- The crossbeam that joins a left and a right leg of a walking robot; one part for all three pairs.
- Datum: centre of its top face.
- Leg plates bolt to its front and rear faces, 20 mm apart: M3 at 20 and 30 mm to each side, 11 mm down. At 30 mm a second leg plate lies inside each flange and brings its own clinched nut.
- A cover or bracket is screwed to the front face: M3, 10 mm to each side, 11 mm down. Spanners don't reach inside.
- On two pairs, the rear face must stand on a floor 24 mm below the top.
- On the third, two screws with 5.7 mm heads pass right through from behind to a servo horn, 4.95 mm to each side and 5.45 mm down.
- A 10 mm strap loops round the middle of the top.
- On one pair, a threaded post stands on the top, screwed on from below: M3, 30 mm to one side.
- Worst load: 1.6 N m of bending at the middle.
- Quantity: 600 a year.

Leg plates on two parallel faces call for a channel. I bend it from laser-cut 2 mm 5052 aluminium: 70 mm long, 20 wide and 16 deep, open below. Where a screw has no reachable nut, a nut is clinched into the flange: four for the legs and two for the cover.

The rear flange alone runs on into a foot, 30 mm wide, that ends 24 mm below the top and sets the legs level.

One pair of windows does two jobs. They are 16.6 mm wide and run from the top face round both bends to 8.8 mm down. The horn screws and their driver pass through with 0.5 mm beside each head, and the strap threads round the 10 mm of web left between them. What remains of the front flange there is 7.2 mm high, and the rear one has its foot besides. Taken by two strips of 7.2 mm alone, 1.6 N m gives 46 MPa, against a yield of 193.

The lower corners of the front window come within 4.0 mm of the centres of the two cover nuts. An M3 clinch nut wants 4.8 mm to an edge, or the sheet can bulge into the window there. Even a window that touched the horn screws' heads would leave only 4.7 mm, so I have the edge held instead: while these two are pressed in, a close-fitting steel block, 16.6 mm wide with 3 mm corners, fills the window. The block is fixed to the anvil, since the window is open toward the top face and wouldn't keep it from slipping out that way.

CAD program (build123d, mm):

```python
"""Hip channel, drawn upside down: its top lies on z = 0, and z runs downward. The cover is screwed to the front flange, at -y; the rear flange, at +y, runs on into a foot."""

from build123d import *

T = 2
BEND_R = 2
HOLE = 3.2  # clearance for M3
GRID = 10
EDGE = 5  # hole centre to plate edge
CORNER = 2
CLINCH_HOLE = 4.2
EAR_T = 2.5
HORN_TOP = 16.5
CRADLE_Z = 32  # above the ground: top of the sheet under which a servo hangs by its ears
EAR_Z = CRADLE_Z - T - EAR_T
HIP_Z = 59  # above the ground: row of leg screws
HIP_W, HIP_H, HIP_ROW = 20, 16, 11
HIP_Y = 30
HOOD_SCREW_Y = GRID
HIP_WINDOW, HIP_WINDOW_R, HIP_WEB = (16.6, 8.8), 3, 10  # through both bends, for the roll horn's screws and the battery strap
BRACKET_L = 30
BRACKET_Z = EAR_Z + HORN_TOP
HIP_TOP = HIP_Z + HIP_ROW
HIP_FOOT = HIP_TOP - BRACKET_Z - T  # from the channel's top to the bracket's floor


def rounded(corners):
    """An outline through (x, y, radius), listed anticlockwise."""
    with BuildSketch() as outline:
        Polygon(*[(x, y) for x, y, _ in corners], align=None)
        for x, y, radius in corners:
            if radius:
                fillet(outline.vertices().sort_by_distance((x, y, 0))[0], radius)
    return outline.sketch


def section(width, height, sides=(-1, 1)):
    """A bent section across X: its base on z = 0, with a flange rising on each of these sides."""
    outer, half = BEND_R + T, width / 2
    right = [(half, 0, outer), (half, height, 0), (half - T, height, 0), (half - T, T, BEND_R)]
    left = [(-y, z, r) for y, z, r in reversed(right)]
    return Plane.YZ * rounded((right if 1 in sides else [(half, 0, 0), (half, T, 0)]) + left)


def flange_corners(part):
    return part.edges().filter_by(Axis.Y).group_by(Axis.Z)[-1]


inner = HIP_W / 2 - T
with BuildPart() as channel:
    extrude(section(HIP_W, HIP_H), HIP_Y + EDGE, both=True)
    fillet(flange_corners(channel), CORNER)
    with BuildSketch(Plane.XZ.offset(-inner)):  # the foot
        with Locations((0, HIP_FOOT)):
            RectangleRounded(BRACKET_L, HIP_FOOT - HIP_ROW, CORNER / 2, align=(Align.CENTER, Align.MAX))
    extrude(amount=-T)
    with BuildSketch():
        with Locations(*[(side * x, 0) for side in (-1, 1) for x in (HIP_Y - GRID, HIP_Y)]):
            Circle(HOLE / 2)
        with GridLocations(0, HIP_WEB + HIP_W, 1, 2):
            RectangleRounded(HIP_WINDOW[0], HIP_W, CORNER / 2)
    extrude(amount=BEND_R + T, mode=Mode.SUBTRACT)
    with BuildSketch(Plane.XZ):
        with Locations((0, HIP_WINDOW[1])):
            RectangleRounded(HIP_WINDOW[0], HIP_WINDOW[1] - T, HIP_WINDOW_R, align=(Align.CENTER, Align.MAX))
        with Locations((-HIP_Y, HIP_ROW), (HIP_Y, HIP_ROW)):
            Circle(HOLE / 2)
        with Locations((GRID - HIP_Y, HIP_ROW), (HIP_Y - GRID, HIP_ROW)):
            Circle(CLINCH_HOLE / 2)
    extrude(amount=HIP_W / 2, both=True, mode=Mode.SUBTRACT)
    with BuildSketch(Plane.XZ):
        with Locations((-HOOD_SCREW_Y, HIP_ROW), (HOOD_SCREW_Y, HIP_ROW)):  # close to the window: a steel block on the anvil fills it while these nuts are pressed in
            Circle(CLINCH_HOLE / 2)
    extrude(amount=HIP_W / 2, mode=Mode.SUBTRACT)

result = channel.part
```
